Design the rod that carries drive through a robot's forearm, from a motor at the back to the wrist in front.

1. Rear end, taken as zero: it sits 13 mm deep in a rigid keyed sleeve with an 11 mm bore and a keyway 4 mm wide. The sleeve holds it radially.
2. Front end: a wrist shaft with an external spline (14 teeth, module 0.5, 8 mm outside) reaches from 501 to 513 mm. It must plug in blind when the wrist is fitted, and can then move endwise a little.
3. Between the two the rod runs inside a tube with a 14 mm bore, which turns at another speed. There is no room for a bearing. A nylon ring, 13.7 mm outside, is glued on the 12 mm rod from 356 to 366 mm. It keeps the free end in the middle while the wrist goes on, and must run clear of the tube in service.
4. Speed up to 5,200 rpm, peak torque 1.8 Nm, reversing.
5. 1,000 a year.

Speed, not torque, sizes this rod. Half a metre between supports, taken as pinned ends, gives a first whirling speed of π²/L² × √(EI/ρA), about 5,800 rpm at 12 mm across. A 10 mm rod would whirl near 4,830 rpm, inside the working range. Even at 12 mm the top speed lies only about 10% below, so the rod needs a run-up test. At 12 mm there is still 1 mm all round to the tube, but only 0.15 mm at the nylon ring, so the run-up test must also show that the ring stays clear. Torsion at 1.8 Nm stays under 20 MPa, even at the key seat.

I take bright 42CrMo4 bar, straighten it and turn only the ends; the long middle keeps its drawn surface. Unstraightened, the rod would miss the need to run clear: a bow of 1 mm per metre, common in bright bar, is 0.25 mm over this half metre and 0.2 mm at the nylon ring, more than the gap. At top speed a bow also grows about fivefold, by 1 / (1 − (5,200/5,800)²). So each rod, turned on its two ends, may run out by 0.04 mm at most where the ring sits; that is a bow of 0.02 mm, which grows to 0.1 mm. The rear 13 mm is 11.01 mm across, a light press in the sleeve, with a seat for a 4 × 10 mm key. The step up to 12 mm is a 45° ramp only 0.5 mm high, which can slide into the chamfer of the sleeve's bore, so a stop in the press tool sets the depth.

The front end, at 511 mm, has a broached socket for the spline, 11 mm deep, so 10 mm of teeth engage. Behind it the 6 mm bore runs on for 5 mm to take the broach's chips. The wall outside the teeth is 1.9 mm.

CAD program (CadQuery, mm):

```python
"""A6 shaft, the rod through the forearm. Its rear end, the brief's zero, lies at z = -111; z points to the wrist."""

import math
import cadquery as cq

KEY = {11: (4, 2.5)}  # DIN 6885 by shaft: width, seat depth


def polar(radius, angle):
    return radius * math.cos(math.radians(angle)), radius * math.sin(math.radians(angle))


SEAT = 0.01
A6_SHAFT_KEY = (-104.5, 10)


def tooth_half_angle(module, count, radius):
    """Half the angle that a 20 degree involute tooth spans at a radius."""
    pressure, pitch_r = math.radians(20), module * count / 2
    local = math.acos(min(pitch_r * math.cos(pressure) / radius, 1))
    return math.degrees(math.pi * module / 2 / (2 * pitch_r) + math.tan(pressure) - pressure - math.tan(local) + local)


def toothed(module, count):
    """The corners of the broached socket that takes a spline with a tooth on +x."""
    pitch_r = module * count / 2
    root, tip = pitch_r - 1.25 * module, pitch_r + 1.2 * module
    foot = max(root, pitch_r * math.cos(math.radians(20)))
    flank = [(r, tooth_half_angle(module, count, r)) for r in (root, foot, (foot + pitch_r) / 2, pitch_r, (pitch_r + tip) / 2, tip)]
    corners = []
    for k in range(count):
        up, down = ([polar(r, 360 * k / count + side * half) for r, half in flank] for side in (-1, 1))
        corners += [*up, *reversed(down)]
    return corners


d = 11
edge = 0.3
seat_r = (d + SEAT) / 2

# The (r, z) outline of the turned shaft with its blind bore
shaft = (
    cq.Workplane("XZ")
    .polyline([
        (0, -111),
        (seat_r - edge, -111),
        (seat_r, -111 + edge),
        (seat_r, -98),
        (6, -97.5),  # too low for a shoulder: a ramp
        (6, 400 - edge),
        (6 - edge, 400),
        (3 + edge, 400),
        (3, 400 - edge),
        (3, 384),
        (0, 384),
    ])
    .close()
    .revolve(360, (0, 0, 0), (0, 1, 0))
)

# The key's seat on the shaft's +x side
middle, length = A6_SHAFT_KEY
width, seat = KEY[d]
key = (
    cq.Workplane("YZ")
    .workplane(offset=d / 2 - seat)
    .center(0, middle)
    .slot2D(length, width, 90)
    .extrude(width)
)

socket = (
    cq.Workplane("XY")
    .workplane(offset=389)
    .polyline(toothed(0.5, 14))
    .close()
    .extrude(400 - 389)
)

result = shaft.cut(key).cut(socket)
```
